Below the chin of a small quadcopter, a tilting camera in its yoke has to be joined to a sprung hanger inside the hull, through an opening it must never touch; camera and yoke weigh under 70 g, and everything sways by up to 1.5 mm. From the middle of the tilt axis, y rearward and z up, the yoke's flat back lies at y = 28.5 with M3 screws at x = ±8, z = 0, and the hanger's underside lies at z = 25.6 with M3 screws coming down at (±4.5, 15.8). The opening is an arch of 13 mm radius centred at z = 12, from y = -4 to 21; behind it the hull's floor is at z = 16, with rubber ends hanging down to 14.8 at (±11, 29.5), and the bush of the camera's lead, 10 mm across, to 14.5 at (21.5, 31.5). The skids' tie bar crosses under the floor from y = 37 rearward, and reaches down to z = 13. The camera tilts from 10° up to straight down; when level, its 34 mm wide case reaches 8.6 mm behind the axis, 18.5 mm above it and 23.3 mm below, and its rear edges are bevelled by 0.6 mm. It works outdoors up to 50 °C, and 500 are needed a year.

The part turns a corner: it takes screws from the front below and from above inside the hull. That shape would need slides in a mould, so at 500 a year I print it in ASA, standing on its flat rear face. The boss's back then overhangs by 12.6 mm, 15.4 mm above the bed, and needs support.

A drum 27 mm across and 6.4 mm long meets the yoke, and stops 2.1 mm short of the tie bar. It leaves 3.5 mm of plastic outside each insert hole. A flat head, 34 mm wide and 3.5 mm thick, runs forward from it. Its top is at z = 13, so it keeps 1.8 mm to the rubber ends, more than the sway, and 1.5 mm to the lead's bush, just the sway.

From the head a boss rises through the arch. Its radius is 11.5 mm, which leaves the 1.5 mm of sway all round. It ends in a 17 x 7.5 mm block against the hanger, with two insert holes 6 mm deep. The boss slopes at the front, to clear the case's upper rear edge by 1.5 mm when the camera looks 10° up. When it looks straight down, the case's back lies 0.9 mm under the head. All four screws go into M3 metal inserts, because threads in printed ASA wear when the camera is taken off.

The model, in FreeCAD:

```python
"""Camera mount. A drum behind the yoke, and a boss that rises through the chin's arch with room to sway.

The origin is the aircraft's: the middle of the tilt axis lies at (0, -84.5, 41), with y rearward and z up.
"""

import FreeCAD as App
import Part
from FreeCAD import Vector

INSERT_HOLE = 4
WALL = 1.6
BELLY_Z = 57
ARCH_R, ARCH_Z, ARCH_Y = 13, 53, -63.5
CRADLE_Z = BELLY_Z + WALL
TILT_Y = -84.5
TILT_Z = 41
YOKE_BACK = 28.5
YOKE_SCREW_X = 8
DRUM_D, DRUM_L, HEAD_HALF, HEAD_Z, HEAD_T = 27, 6.4, 17, 54, 3.5
BALL_H = 8
SWAY = 1.5
HANGER_Z = CRADLE_Z + BALL_H
STEM_SIZE, STEM_SCREWS = (17, 7.5), [(-4.5, -68.75), (4.5, -68.75)]


def block(xs, ys, zs):
    """A box between three pairs of bounds."""
    return Part.makeBox(*(abs(b - a) for a, b in (xs, ys, zs)), Vector(min(xs), min(ys), min(zs)))


def posts(places, diameter, start, end):
    """Round posts along z, of that diameter."""
    return [Part.makeCylinder(diameter / 2, end - start, Vector(x, y, start)) for x, y in places]


def prism(corners, half):
    """A polygon on the YZ plane, drawn out to both sides."""
    points = [Vector(-half, y, z) for y, z in corners]
    return Part.Face(Part.makePolygon(points + points[:1])).extrude(Vector(2 * half, 0, 0))


def chin_arch(radius):
    return Part.makeCylinder(radius, 25, Vector(0, ARCH_Y, ARCH_Z), Vector(0, -1, 0))


def along_y(diameter, start, end, x=0, z=0):
    return Part.makeCylinder(diameter / 2, end - start, Vector(x, start, z), Vector(0, 1, 0))


MOUNT_Y = TILT_Y + YOKE_BACK

back, under, crown = ARCH_Y - SWAY, HEAD_Z - HEAD_T, ARCH_Z + ARCH_R
nose = [(back, under), (back - 1, under), (back - 8, under + 9.3), (back - 14, under + 12.3), (back - 14, crown), (back, crown)]
boss = prism(nose, ARCH_R).common(chin_arch(ARCH_R - SWAY))
stem_x, stem_y = STEM_SIZE
stem = block((-stem_x / 2, stem_x / 2), (back - stem_y, back), (HANGER_Z - 7, HANGER_Z))
drum = along_y(DRUM_D, MOUNT_Y, MOUNT_Y + DRUM_L, z=TILT_Z + 0.5)
head = block((-HEAD_HALF, HEAD_HALF), (back - 1, MOUNT_Y + DRUM_L), (under, HEAD_Z))

part = boss.fuse(stem).fuse(drum).fuse(head).removeSplitter()
holes = posts(STEM_SCREWS, INSERT_HOLE, HANGER_Z - 6, HANGER_Z)
holes += [along_y(INSERT_HOLE, MOUNT_Y, MOUNT_Y + DRUM_L, s * YOKE_SCREW_X, TILT_Z) for s in (-1, 1)]
for hole in holes:
    part = part.cut(hole)

result = part.removeSplitter()
Part.show(result)
```
